- Separates two cells of an air-cooled fuel cell stack. It conducts 65 A from one to the next, feeds hydrogen on one face and air on the other, and carries off about 41 W. 130,000 a year.
- Cell pitch 5.5; the pressed membrane assembly between plates takes 0.45.
- Datum: plate centre; x across, y down. Active field 290 x 52.
- Hydrogen passes through 5 x 17 openings in the films at (−157, −18.5) and (157, 18.5), and must carry water down to the second.
- Air flows along y, 1.8 L/s a cell, with 100 Pa to spare.
- Silicone beads on the films, 1.7 wide and 1.35 high, want 15 to 30% squeeze; the film stays 0.05 off the plate. Hydrogen side: one loop round field and openings, along y = ±30.7 and out to x = ±162.2. Air side: a loop of 10.4 x 24.4 round each opening.
- Dowels, 3 thick, at (−166.5, −26) and (166.5, 11).
- Rods at y = ±43 must stay well clear.
- Wet, 75 °C.

At 130,000 a year these patterns have to come straight from a mould. I press the plate in BMC filled with graphite, which conducts and bears warm water. The pitch leaves a thickness of 5.5 − 0.45 = 5.05 mm.

The air side has 81 channels at 3.6 mm pitch, 2.8 mm deep, with flanks at 12° for release. The ribs between them, 1.1 mm wide at the top, carry current and heat.

On the hydrogen side six grooves, 1.5 x 0.6 mm, make three passes. Their 18 runs at 2.9 mm pitch cover the field's 52 mm. The runs lie level, and each groove steps down from pass to pass toward the lower opening.

Glands 1 mm deep leave the beads 1.05 mm, a squeeze of 22%. They are 2.7 mm wide at the mouth, so the rubber has room. Behind an air channel a gland leaves a floor of 1.25 mm, the thinnest in the plate.

The edge falls both ways from a ridge 2 mm above the hydrogen face. The mould parts there, away from the seals. The ears carry the openings, and outside the seals the dowel hole and slot.

CAD program (build123d, mm):

```python
"""Bipolar plate: hydrogen face on z = 0, air channels on top, y down. MANIFOLDS, FITTINGS and DOWELS are listed as x and height, so their y is turned round on the plate."""

import math
from build123d import *

CELL_PITCH = 5.5
CELL_W, CELL_H, CELL_R = 304, 68, 6
EAR_W, EAR_H, EAR_ROOT_R = 20, 31, 5
PORT_X, PORT_Y = 157, (CELL_H - EAR_H) / 2
PORT_W, PORT_H, PORT_R, PORT_DRAFT = 5, 17, 1.5, 2  # hydrogen manifolds
INLET_DROP, OUTLET_DROP = 3, 6  # only for FITTINGS, which this plate doesn't use
DOWEL_X, DOWEL_RISE = 166.5, 7.5  # both lie over their ears' middle, so that no layer goes on turned round
DOWEL_HOLE = 3.2
DOWEL_SLOT = 3.7
MEMBRANE_T = 0.05
PAPER_T = 0.2  # carbon paper as pressed, by 20% from 0.25 free
ACTIVE_W = 290
MEA_T = MEMBRANE_T + 2 * PAPER_T
PLATE_T = CELL_PITCH - MEA_T
PLATE_PARTING, PLATE_DRAFT = 2, 12  # the edge falls both ways from a ridge; the air channels' flanks lean as much
CHANNELS, CHANNEL_PITCH, CHANNEL_DEPTH, CHANNEL_R = 81, 3.6, 2.8, 0.8
SUMP_DEPTH, PORT_BORE = 2, 4.5  # not used in this plate: its manifolds go right through
GROOVES, GROOVE_PITCH, GROOVE_W, GROOVE_DEPTH, GROOVE_R = 6, 2.9, 1.5, 0.6, 1.2  # three passes; 5 mbar at full flow
GROOVE_DRAFT = 7  # of fuel grooves and glands
GLAND_W, GLAND_DEPTH = 2.7, 1
ANODE_SEAL_INSET = 3.3  # from the plate's edge to the middle of the bead
PORT_SEAL_OFFSET = 2.7  # from the port's side to the middle of the bead
SEALED_EAR_W = PORT_X + PORT_W / 2 + PORT_SEAL_OFFSET + ANODE_SEAL_INSET - CELL_W / 2
MANIFOLDS = [(-PORT_X, PORT_Y), (PORT_X, -PORT_Y)]  # the inlet is high, the outlet low, so that water drains
PORTS = [(x, -up) for x, up in MANIFOLDS]  # the same on a plate
FITTINGS = [(x, up - drop) for (x, up), drop in zip(MANIFOLDS, (INLET_DROP, OUTLET_DROP))]
DOWELS = [(-DOWEL_X, DOWEL_RISE + PORT_Y), (DOWEL_X, DOWEL_RISE - PORT_Y)]


def rounded_polygon(corners):
    """A polygon from corners (x, y, radius), counter-clockwise."""
    with BuildSketch() as polygon:
        Polygon([(x, y) for x, y, _ in corners], align=None)
        for x, y, radius in corners:
            if radius:
                fillet(polygon.vertices().sort_by_distance((x, y, 0))[0], radius)
    return polygon.sketch


def rounded_rectangle(width, height, radius):
    with BuildSketch() as outline:
        RectangleRounded(width, height, radius)
    return outline.sketch


def cell_corners(inset=0.0, hand=1, corner=None, ear_w=EAR_W):
    """The cell's outline, drawn in by inset; hand = -1 mirrors it in y."""
    side, ear = CELL_W / 2 - inset, CELL_W / 2 + ear_w - inset
    top, root = CELL_H / 2 - inset, CELL_H / 2 - EAR_H + inset
    radius = corner or CELL_R - inset
    half = [(side, root, EAR_ROOT_R + inset), (ear, root, radius), (ear, top, radius), (-side, top, radius)]
    return [(way * x, way * hand * y, r) for way in (1, -1) for x, y, r in half][::hand]


def cell_outline(inset=0.0, hand=1, corner=None, ear_w=EAR_W):
    return rounded_polygon(cell_corners(inset, hand, corner, ear_w))


def port_outline():
    return rounded_rectangle(PORT_W, PORT_H, PORT_R)


def dowel_holes(slot=DOWEL_SLOT, hand=1, offset=0.0):
    """A slot in the inlet's ear and a round hole in the outlet's."""
    inlet, outlet = [(x, -hand * up) for x, up in DOWELS]
    with BuildSketch() as holes:
        with Locations(inlet):
            SlotOverall(slot + 2 * offset, DOWEL_HOLE + 2 * offset)
        with Locations(outlet):
            Circle(DOWEL_HOLE / 2 + offset)
    return holes.sketch


def anode_track(width):
    """The loop round the hydrogen field and both ports."""
    with BuildSketch() as track:
        add(cell_outline(ANODE_SEAL_INSET - width / 2, ear_w=SEALED_EAR_W))
        add(cell_outline(ANODE_SEAL_INSET + width / 2, ear_w=SEALED_EAR_W), mode=Mode.SUBTRACT)
    return track.sketch


def port_track(width):
    """The loop round one port on the air side."""
    wide, high, radius = PORT_W + 2 * PORT_SEAL_OFFSET, EAR_H - 2 * ANODE_SEAL_INSET, CELL_R - ANODE_SEAL_INSET
    with BuildSketch() as track:
        RectangleRounded(wide + width, high + width, radius + width / 2)
        RectangleRounded(wide - width, high - width, radius - width / 2, mode=Mode.SUBTRACT)
    return track.sketch


def fuel_groove(k):
    """One of the parallel grooves that wind in three passes from port to port."""
    outer = (3 * GROOVES - 1) / 2 * GROOVE_PITCH
    turn = ACTIVE_W / 2 - GROOVE_PITCH / 2
    first, last = k * GROOVE_PITCH, (GROOVES - 1 - k) * GROOVE_PITCH
    middle = (first - last) / 2
    with BuildSketch() as groove:
        with BuildLine():
            FilletPolyline((PORT_X, outer - first), (first - turn, outer - first), (first - turn, middle),
                           (turn - last, middle), (turn - last, last - outer), (-PORT_X, last - outer), radius=GROOVE_R)
            offset(amount=GROOVE_W / 2)
        make_face()
    return groove.sketch


def port_cores(depth):
    with BuildPart() as cores:
        with BuildSketch():
            with Locations(PORTS):
                add(port_outline())
        extrude(amount=depth, taper=PORT_DRAFT)
    return cores.part


def from_above(z):
    """Turns a groove or pocket over, so that it opens upward at this height."""
    return Location((0, 0, z), (180, 0, 0))


def grooves(sketch, depth):
    """What the mould presses into a face on z = 0: as wide as the sketch there, narrower at the floor."""
    with BuildPart() as steel:
        extrude(sketch, depth, dir=(0, 0, 1))
        draft(steel.faces().filter_by(Plane.XY, reverse=True), Plane.XY, GROOVE_DRAFT)
    return steel.part


def air_channel():
    """Its section: a vee with a round floor, open on the plate's air side."""
    lean = math.radians(PLATE_DRAFT)
    point = CHANNEL_DEPTH - CHANNEL_R + CHANNEL_R / math.sin(lean)
    mouth = point * math.tan(lean)
    return rounded_polygon([(0, PLATE_T - point, CHANNEL_R), (mouth, PLATE_T, 0), (-mouth, PLATE_T, 0)])


anode = True
cathode = True

with BuildPart() as plate:
    with BuildSketch(Plane.XY.offset(PLATE_PARTING)):
        add(cell_outline())
    extrude(amount=PLATE_T - PLATE_PARTING, taper=PLATE_DRAFT)
    with BuildSketch(from_above(PLATE_PARTING)):
        add(cell_outline(hand=-1))
    extrude(amount=PLATE_PARTING, taper=PLATE_DRAFT)
    if anode:
        add(port_cores(PLATE_T if cathode else SUMP_DEPTH), mode=Mode.SUBTRACT)
        add(grooves(anode_track(GLAND_W), GLAND_DEPTH), mode=Mode.SUBTRACT)
        add([grooves(fuel_groove(k), GROOVE_DEPTH) for k in range(GROOVES)], mode=Mode.SUBTRACT)
    with Locations(from_above(PLATE_T)), Locations(MANIFOLDS if cathode else FITTINGS):
        if cathode:
            add(grooves(port_track(GLAND_W), GLAND_DEPTH), mode=Mode.SUBTRACT)
        else:
            Hole(PORT_BORE / 2)
    extrude(dowel_holes(), PLATE_T, mode=Mode.SUBTRACT)
    with BuildSketch(Plane.XZ), GridLocations(CHANNEL_PITCH, 0, CHANNELS, 1):
        add(air_channel())
    extrude(amount=CELL_H, both=True, mode=Mode.SUBTRACT)

result = plate.part
```
